The last wheel of a servo drives the steering horn. It turns 90° each way, gives 0.81 N m at stall and works at up to 50 °C. All heights are from the wheel's underside.

- Driven at 2:1 by a 13-tooth pinion, module 0.55, 20°, 8.8 mm over the tips, 11.2 mm away, from 0.6 to 5.35. Under load the shafts lean, and the teeth bear hardest at the top.
- Bearings: 5×9×2.5 from 0, held by its bore on a spigot of the case; 6×10×2.5 from 9.2, held by its outer ring in the case.
- Horn: 23-tooth spline, 5.95 mm over the teeth, from 13 up; 2.6 mm tapping screw.
- Sensor shaft from below: 3 mm, 2 mm over flats, from 2.5 to 6.5; no play.
- Case stops, from 5.2 mm radius outward and above 5.35, must catch the wheel 97° either side of neutral.
- Room: 8.2 mm radius up to 5.35; above, 7.7 mm, and only 3.45 mm on the pinion's side.

Yearly need: 20,000.

Wheel, shaft, spline and stop are one moulding in PA6-GF30, so no joint has to carry the torque.

A 2:1 ratio gives 26 teeth, and the room allows 15.8 mm over the tips. The base radius is 6.72 mm, so the teeth carry 121 N. Full round roots ease the stress. The flanks are relieved by 0.1 mm at the tips of the upper end, running out over 2.9 mm, because that end bears hardest.

The lower bearing sits inside the wheel, with 2.2 mm left under the tooth roots. Above, a 6.5 mm collar passes the neighbour, and a 5.99 mm journal slides in the upper bearing.

The stop lug is 3 mm thick, reaches 7.3 mm out and stands opposite the pinion, over teeth that never mesh.

Four small crush ribs in the slot leave 1.96 mm for the sensor's 2 mm flats, which takes out the play. A 1.25 mm web parts the slot from the 2.2 mm hole for the horn's screw.

CAD program (build123d, mm):

```python
"""Output gear."""

from math import acos, atan2, copysign, cos, degrees, pi, radians, tan
from build123d import *

HEIGHT = 31.8
EDGE = 0.2
DRAFT = tan(radians(0.5))
DECK_UNDER = 14.7
DECK_TOP = 16.2
PLAY = 0.1
LEAD_IN = 0.3
CENTRES = (8.6, 9.3, 9.3, 11.2)  # stage by stage from the motor to the output
PRESSURE_ANGLE = 20
MODULE = (0.3, 0.35, 0.4, 0.55)
WHEEL_TEETH = (50, 45, 36, 26)
FACE = (1, 1.6, 3.5, 4.4)
WHEEL_SHIFT = (-0.82, -0.65, 0.31, 0.49)
PINION_D = (3.23, 4.05, 4.73, 8.8)  # over the tips
WHEEL_D = (15.07, 15.8, 15.46, 15.8)
TIP_CLEARANCE = (0.25, 0.25, 0.2, 0.2)  # modules
WHEEL_ROUND = (0.63, 0.63, 0.4, 0.37)
BACKLASH = (0.04, 0.04, 0.04, 0.055)  # half of it on each gear; with the play on the pins, 1 degree at the output once the nylon has swollen in room air
END_RELIEF, RELIEF_SHARE = (0, 0, 0.03, 0.1), 2 / 3  # off each flank at the tip, none at the root; it runs out over this share of the face
MESH_SIDE = (0, 180, 0, 0)  # where each wheel meets its pinion, in degrees from +x
GAP, END_PLAY = 0.3, 0.15
FACE_GAP = END_PLAY + 0.2
GEAR1_Z = DECK_TOP + GAP
GEAR2_Z = GEAR1_Z + FACE[0] + FACE_GAP
GEAR3_Z = GEAR2_Z + FACE[1] + FACE_GAP
OUTPUT_Z = GEAR3_Z - 2 * GAP  # the last wheel reaches below its pinion
WHEEL3_Z = GEAR3_Z + FACE[3] + FACE_GAP
TRAIN_TOP = WHEEL3_Z + FACE[2] + FACE_GAP
STOP_THICK, STOP_REACH, STOP_HIGH = 3, 7.3, 3.3
SPLINE_TEETH, SPLINE_D, SPLINE_DEPTH, SPLINE_CHAMFER, SPLINE_TOP = 23, 5.95, 0.3, 0.55, 35.35
HORN_Z = HEIGHT + 0.5  # the spline has its full size at the horn's mouth, and only the mould's draft above it
HORN_MOUTH = 3.4
HORN_FUNNEL, HORN_PILOT, HORN_DEPTH = 2, 2.2, 7.8
UPPER_BEARING, LOWER_BEARING = (6, 10, 2.5), (5, 9, 2.5)  # MR106 and MR95: bore, outside, width
JOURNAL_D = 5.99
LOWER_SEAT = 8.99
RING_LEDGE = 0.6
RING_RELIEF = 0.1
COLLAR_D = 6.5
POT_SHAFT = 3
POT_FLATS = 2
POT_REACH = 11
CRUSH_R, CRUSH_PITCH, CRUSH, CRUSH_LENGTH = 0.3, 1.4, 0.04, 1.5  # ribs in the output gear's slot: how much too narrow they leave it, and over what length


def turned(profile, *places, mode=Mode.ADD):
    """Revolves (radius, z) points about an upright axis at each place; the profile is closed along the axis."""
    with BuildPart() as body:
        with BuildSketch(Plane.XZ):
            Polygon((0, profile[0][1]), *profile, (0, profile[-1][1]), align=None)
        revolve(axis=Axis.Z)
    add([Pos(*at) * body.part for at in places or [(0, 0)]], mode=mode)


def drafted(radius, z0, z1):
    """Profile of a boss or bore that narrows from z0 to z1."""
    return [(radius, z0), (radius - DRAFT * abs(z1 - z0), z1)]


def led_in(radius, z0, z1, lead=LEAD_IN):
    """Profile of a straight seat with a chamfer at its mouth, z0."""
    return [(radius + lead, z0), (radius, z0 + (lead if z1 > z0 else -lead)), (radius, z1)]


def ring_seat(radius, z0, z1):
    """Profile of a bearing's seat, whose shoulder touches only the outer ring."""
    return [*led_in(radius, z0, z1), (radius - RING_LEDGE, z1), (radius - RING_LEDGE - RING_RELIEF, z1 + RING_RELIEF)]


def block(length, width, z0, z1, *places, corner=EDGE, inset=None, mode=Mode.ADD):
    """A rounded block or slot at each place, which narrows from z0 to z1 by the mould's draft, or by inset a side."""
    high = abs(z1 - z0)
    root = Plane((0, 0, z0), x_dir=(1, 0, 0), z_dir=(0, 0, z1 - z0))
    with BuildPart() as body:
        with BuildSketch(root):
            RectangleRounded(length, width, corner)
        extrude(amount=high)
        if inset != 0:
            draft(body.faces().sort_by(Axis.Z)[1:-1], root, degrees(atan2(inset or DRAFT * high, high)))
    add([Pos(*at) * body.part for at in places or [(0, 0)]], mode=mode)


def toothed(z, stage, teeth, shift, tip_d, mate_d, root_round, turn, relief=0):
    """An involute gear's outline at height z, with a tooth at turn degrees from +x; its round roots clear its mate's tips."""
    module, alpha, pitch = MODULE[stage], radians(PRESSURE_ANGLE), 360 / teeth
    base, tip = module * teeth / 2 * cos(alpha), tip_d / 2
    root = CENTRES[stage] - mate_d / 2 - TIP_CLEARANCE[stage] * module
    foot = root + root_round * module
    start = max(base, foot)
    involute = lambda angle: tan(angle) - angle
    at_base = (pi / 2 + 2 * shift * tan(alpha) - BACKLASH[stage] / 2 / module) / teeth + involute(alpha)
    eased = lambda r: relief * (r - start) / (tip - start) / r
    half = lambda r: (at_base - involute(acos(min(base / r, 1))) - eased(r)) * 180 / pi
    point = lambda r, angle: Vector(r, 0).rotate(Axis.Z, angle)
    radii = [start + (tip - start) * (k / 4) ** 1.5 for k in range(5)]
    with BuildLine() as tooth:
        for side in (-1, 1):
            Spline([point(r, side * half(r)) for r in radii])
            if start > foot:
                Line(point(foot, side * half(start)), point(start, side * half(start)))
        ThreePointArc(point(tip, -half(tip)), point(tip, 0), point(tip, half(tip)))
        ThreePointArc(point(foot, half(start)), point(root, pitch / 2), point(foot, pitch - half(start)))
    with BuildSketch(Plane.XY.offset(z)) as gear:
        make_face([edge.rotate(Axis.Z, turn + k * pitch) for k in range(teeth) for edge in tooth.edges()])
    return gear.sketch


def wheel(stage, z, relief=0):
    return toothed(z, stage, WHEEL_TEETH[stage], WHEEL_SHIFT[stage], WHEEL_D[stage], PINION_D[stage], WHEEL_ROUND[stage], MESH_SIDE[stage], relief)


def relieved_wheel(stage, z0, z1):
    """Sections of a wheel whose teeth are full at z0, the mould's parting, and relieved toward z1."""
    knee = z1 - copysign(RELIEF_SHARE * FACE[stage], z1 - z0)
    return [wheel(stage, z0), wheel(stage, knee), wheel(stage, z1, END_RELIEF[stage])]


def serrated(z, diameter):
    """The spline's outline at height z."""
    tip, root, pitch = diameter / 2, diameter / 2 - SPLINE_DEPTH, 360 / SPLINE_TEETH
    tooth = ((root, -0.38), (tip, -0.14), (tip, 0.14), (root, 0.38))
    with BuildSketch(Plane.XY.offset(z)) as spline:
        Polygon(*[Vector(r, 0).rotate(Axis.Z, (k + part) * pitch) for k in range(SPLINE_TEETH) for r, part in tooth], align=None)
    return spline.sketch


shaft_r, seat_top = JOURNAL_D / 2, LOWER_BEARING[2]
rim, collar, top = WHEEL3_Z - FACE_GAP - OUTPUT_Z, TRAIN_TOP - END_PLAY - OUTPUT_Z, SPLINE_TOP - OUTPUT_Z
journal, pot_top = TRAIN_TOP + UPPER_BEARING[2] + GAP - OUTPUT_Z, DECK_UNDER + POT_REACH - OUTPUT_Z
slot_top, grip = pot_top + 2 * GAP, pot_top - LEAD_IN - CRUSH_LENGTH
across = lambda z: SPLINE_D - 2 * DRAFT * (z + OUTPUT_Z - HORN_Z)
with BuildPart() as spline:
    # Its teeth run out in a smooth nose, which leads the horn on
    loft([serrated(journal, across(journal)), serrated(top, across(top))], ruled=True)
    turned([(shaft_r, journal), (shaft_r, top - SPLINE_CHAMFER), (shaft_r - SPLINE_CHAMFER, top)], mode=Mode.INTERSECT)

with BuildPart() as gear:
    # Wheel, collar and journal; the collar stands short, so the case screws can't clamp the bearings
    loft(relieved_wheel(3, 0, rim), ruled=True)
    turned([(COLLAR_D / 2 + EDGE, rim), *drafted(COLLAR_D / 2, rim + EDGE, collar), (shaft_r, collar), (shaft_r, journal)])

    # The stop lug rises from among the teeth that never mesh
    block(STOP_REACH, STOP_THICK, 0, rim, (-STOP_REACH / 2, 0), inset=0)
    block(STOP_REACH, STOP_THICK, rim, rim + STOP_HIGH, (-STOP_REACH / 2, 0))

    # Spline, and the hole for the horn's screw
    add(spline.part)
    turned([(HORN_MOUTH / 2, top), (HORN_MOUTH / 2 - LEAD_IN, top - LEAD_IN), *drafted(HORN_PILOT / 2, top - HORN_FUNNEL, top - HORN_DEPTH)], mode=Mode.SUBTRACT)

    # Seat of the lower bearing, and the slot that drives the potentiometer
    turned(ring_seat(LOWER_SEAT / 2, 0, seat_top), mode=Mode.SUBTRACT)
    with BuildSketch(Plane.XY.offset(seat_top)):
        Circle(POT_SHAFT / 2 + PLAY)
        Rectangle(POT_SHAFT + 1, POT_FLATS + PLAY, mode=Mode.INTERSECT)
    extrude(amount=slot_top - seat_top, mode=Mode.SUBTRACT)

    # Four short crush ribs take the play off the shaft's flats; greased, they push on with about 15 N
    ribs = [(i * CRUSH_PITCH / 2, j * ((POT_FLATS - CRUSH) / 2 + CRUSH_R)) for i in (-1, 1) for j in (-1, 1)]
    turned([(CRUSH_R / 2, grip - 1), (CRUSH_R, grip), (CRUSH_R, slot_top)], *ribs)

result = gear.part
```
